This hub passes a gear shaft's torque, 8 N m at most and in both directions, to a thin flexible plate. It has to grip without play, slide to any position before it is fixed, and come off again for service.

Datum: the plate's front face, z to the rear. The shaft is 11.98 mm in diameter and its front end is at z -13.5. A key, 4 mm wide, stands 1.5 mm out of it on the +x side, from z -12 to 0. The plate is 1.5 mm thick, with a 19.2 mm bore and 3.4 mm holes at x -7, 0 and 7, y 13 and -13; its screws come from behind and reach 4.5 mm past the plate. Only the plate's middle, 38 mm across, may be touched, because the rest flexes.

Another machine unit begins at z -14.6. A key can reach the hub from the side only. Make it for 400 units a year.

A slit clamp grips without play and still lets the hub slide. The hub is turned from 42CrMo4, reamed to 12 mm, broached for the key, slit and blackened.

The flange is 36 mm across and 3.5 mm thick, tapped for the six M3 screws; a spigot centres the plate. Ahead of a 1 mm cross slit, the half toward -x is cut free of the flange, so clamping does not bend the plate's seat.

One M5 screw closes the 3 mm slit from the side. Its axis is 10.2 mm off centre, which leaves 1.45 mm of steel between hole and bore. At 7 kN, levered about the solid wall 12.9 mm beyond the axis, it presses with 7 x 23.1 / 12.9 = 12.5 kN. At a friction of 0.1 on 12 mm, that holds 15 N m. The key is the reserve.

The total length ahead of the plate is 13.5 mm: the 8.5 mm screw head just fits between flange and end.

The model, in build123d:

```python
"""Output hub. A slit clamp on the shaft: the half toward -x is cut free of the flange."""

import math
from build123d import *

CLEAR = {2: 2.4, 2.5: 2.9, 3: 3.4, 4: 4.5, 5: 5.5}
LEAD_IN = 0.5
COUPLING_T = 1.5
HUB_D, HUB_L = 36, 13.5
HUB_T = 3.5
HUB_SPIGOT_D = 19
HUB_FLATS = 19
HUB_HOLES = [(x, y) for x in (-7, 0, 7) for y in (-13, 13)]
CROSS_SLIT = 1
HUB_SLIT = 3
PINCH_D = 5  # class 12.9, drawn to 8 N m on a degreased shaft: 7 kN, which holds 15 N m at a friction of 0.1
PINCH_X = -10.2
PINCH_Z = -9
SHAFT_END_D = 12
KEY_W = 4
HUB_KEY_DEPTH = 1.8
BASE = (Align.CENTER, Align.CENTER, Align.MIN)
TOP = (Align.CENTER, Align.CENTER, Align.MAX)


def chamfered(corners):
    """An outline from corners (u, v) and (u, v, chamfer)."""
    points = []
    for k, (u, v, *size) in enumerate(corners):
        if not size:
            points.append((u, v))
            continue
        for other in (corners[k - 1], corners[(k + 1) % len(corners)]):
            share = size[0] / math.dist((u, v), other[:2])
            points.append((u + (other[0] - u) * share, v + (other[1] - v) * share))
    return points


def half_section(corners):
    """The sketch of a round piece, from corners (radius, z) and (radius, z, chamfer)."""
    with BuildSketch(Plane.XZ) as section:
        with BuildLine():
            Polyline(chamfered(corners), close=True)
        make_face()
    return section.sketch


def block(xs, ys, zs):
    """A box between two values on each axis."""
    low = [min(v) for v in (xs, ys, zs)]
    return Solid.make_box(*(abs(v[1] - v[0]) for v in (xs, ys, zs)), Plane(low))


bore, boss, spigot = SHAFT_END_D / 2, HUB_D / 2, HUB_SPIGOT_D / 2
with BuildPart() as hub:
    revolve(half_section([
        (bore, -HUB_L, LEAD_IN), (boss, -HUB_L, LEAD_IN), (boss, 0, LEAD_IN), (spigot, 0), (spigot, COUPLING_T, LEAD_IN),
        (bore, COUPLING_T, LEAD_IN)]), Axis.Z)
    for side in (-1, 1):
        add(block((-boss, boss), (side * HUB_FLATS / 2, side * boss), (-HUB_L, -HUB_T)), mode=Mode.SUBTRACT)
    add(block((-boss, 0), (-boss, boss), (-HUB_T - CROSS_SLIT, -HUB_T)), mode=Mode.SUBTRACT)
    add(block((-boss, 0), (-HUB_SLIT / 2, HUB_SLIT / 2), (-HUB_L, -HUB_T)), mode=Mode.SUBTRACT)
    add(block((0, bore + HUB_KEY_DEPTH), (-KEY_W / 2, KEY_W / 2), (-HUB_L, COUPLING_T)), mode=Mode.SUBTRACT)
    with Locations(Location((PINCH_X, 0, PINCH_Z), (-90, 0, 0))):
        Cylinder(CLEAR[PINCH_D] / 2, boss, align=BASE, mode=Mode.SUBTRACT)
        Cylinder(PINCH_D / 2, boss, align=TOP, mode=Mode.SUBTRACT)
    with Locations(HUB_HOLES):
        Hole(3 / 2)

result = hub.part
```
